We need 1,500 pistons a year for a compact air cylinder with a 38.1 mm bore. Depths count from the piston's front face, the one toward the rod. It moves 6.35 mm between two flat stop rings that are 12.7 mm apart and 33 to 36.9 mm across. Inside each ring, the cap's face lies 0.8 mm further back. At the front stop, a 22 mm boss reaches 2.3 mm past the front face. Behind the rear stop, the cap has an 18 mm pocket 10.3 mm deep, its mouth widened by a 3 mm chamfer. The 15.85 mm rod bears at 3.8 mm depth and continues as a 3/8-24 stem 12.1 mm long. The rod's tilt and part offsets can shift the piston 0.16 mm sideways, and it shouldn't touch the bore. A 32.99 × 2.62 mm O-ring seals it. Air reaches 13.8 bar, and stop blows 5.1 kN, for five million strokes.

The stops leave 12.7 - 6.35 = 6.35 mm for the rim, too little for a good thread. A 16 mm hub, 9.8 mm long, therefore runs back into the cap's pocket and covers the stem to its tip.

The rim is 37.6 mm across: 0.25 mm a side, more than the 0.16 mm of shift. The seal's groove is 3.6 mm wide with a 33.6 mm root, which squeezes the ring about 14%. A front pocket, 23 mm across and 2.6 mm deep, clears the boss, and a 15.88 mm recess below it centres the rod.

Blows at the two stops bend the disc opposite ways about the hub, so its root has a 6 mm fillet. The fatigue life still needs a test. Two 3.2 mm holes, 28 mm apart where the fillet runs out, take a pin spanner.

It is turned from 6061-T6, which keeps the moving mass low. Rim, groove, pocket, recess and thread are cut in one chucking to stay concentric.

The model, in build123d:

```python
"""Piston. The face toward the rod is z = 0."""

from collections import namedtuple
from math import radians, tan
from build123d import *

INCH = 25.4
Thread = namedtuple("Thread", "d pitch drill")  # major diameter, pitch, tap drill
stem_thread = Thread(0.375 * INCH, INCH / 24, 8.5)  # 3/8-24 UNF
bore = 1.5 * INCH
stroke = 0.25 * INCH
gap = 10.4
piston_t = 0.25 * INCH
front_recess = piston_t + stroke - gap  # at the front stop, the boss reaches this far past the front face
lead_in = 0.3
drill_point = 140  # degrees
rod_d = 15.85
boss_d = 22  # the boss that the front pocket clears
piston_d = bore - 0.5
piston_gland_w = 3.6
piston_root = 33.6
boss_pocket_d = boss_d + 1
boss_pocket_depth = front_recess + 0.3
pilot_d = rod_d + 0.03  # centres the piston on the rod
pilot_depth = boss_pocket_depth + 1.2
hub_d = 16
hub_h = 9.8  # gives the stem a diameter of full thread
hub_fillet = 6  # the blows at both stops bend the disc about the hub's root
spanner_circle = hub_d + 2 * hub_fillet  # where the fillet runs out
spanner_d = 3.2
spanner_depth = 2.5


def spanner_places():
    return PolarLocations(spanner_circle / 2, 2)


def point_length(d):
    return d / 2 / tan(radians(drill_point / 2))


def half_section(points):
    """A closed outline of (radius, z) points, to be revolved about Z."""
    with BuildSketch(Plane.XZ) as section:
        with BuildLine():
            Polyline(*points, close=True)
        make_face()
    return section.sketch


def drilling(d, depth):
    """What a drill takes out, from z = 0 down."""
    with BuildPart() as tool:
        revolve(half_section([(0, 0), (d / 2, 0), (d / 2, -depth), (0, -depth - point_length(d))]), Axis.Z)
    return tool.part


r, land, hole, back = piston_d / 2, (piston_t - piston_gland_w) / 2, stem_thread.d / 2, -piston_t - hub_h
disc = half_section([
    (hole, -pilot_depth), (pilot_d / 2, -pilot_depth), (pilot_d / 2, -boss_pocket_depth - lead_in), (pilot_d / 2 + lead_in, -boss_pocket_depth),
    (boss_pocket_d / 2, -boss_pocket_depth), (boss_pocket_d / 2, -lead_in), (boss_pocket_d / 2 + lead_in, 0),
    (r - lead_in, 0), (r, -lead_in), (r, -land), (piston_root / 2, -land), (piston_root / 2, -land - piston_gland_w), (r, -land - piston_gland_w),
    (r, -piston_t + lead_in), (r - lead_in, -piston_t), (hub_d / 2, -piston_t), (hub_d / 2, back + lead_in), (hub_d / 2 - lead_in, back), (hole, back)])
spanner_hole = drilling(spanner_d, hub_h + spanner_depth)
with BuildPart() as piston:
    revolve(disc, Axis.Z)
    fillet(piston.edges().filter_by(GeomType.CIRCLE).sort_by_distance((0, hub_d / 2, -piston_t))[0], hub_fillet)
    with spanner_places(), Locations(Plane.YX.offset(-back)):
        add(spanner_hole, mode=Mode.SUBTRACT)

result = piston.part
```
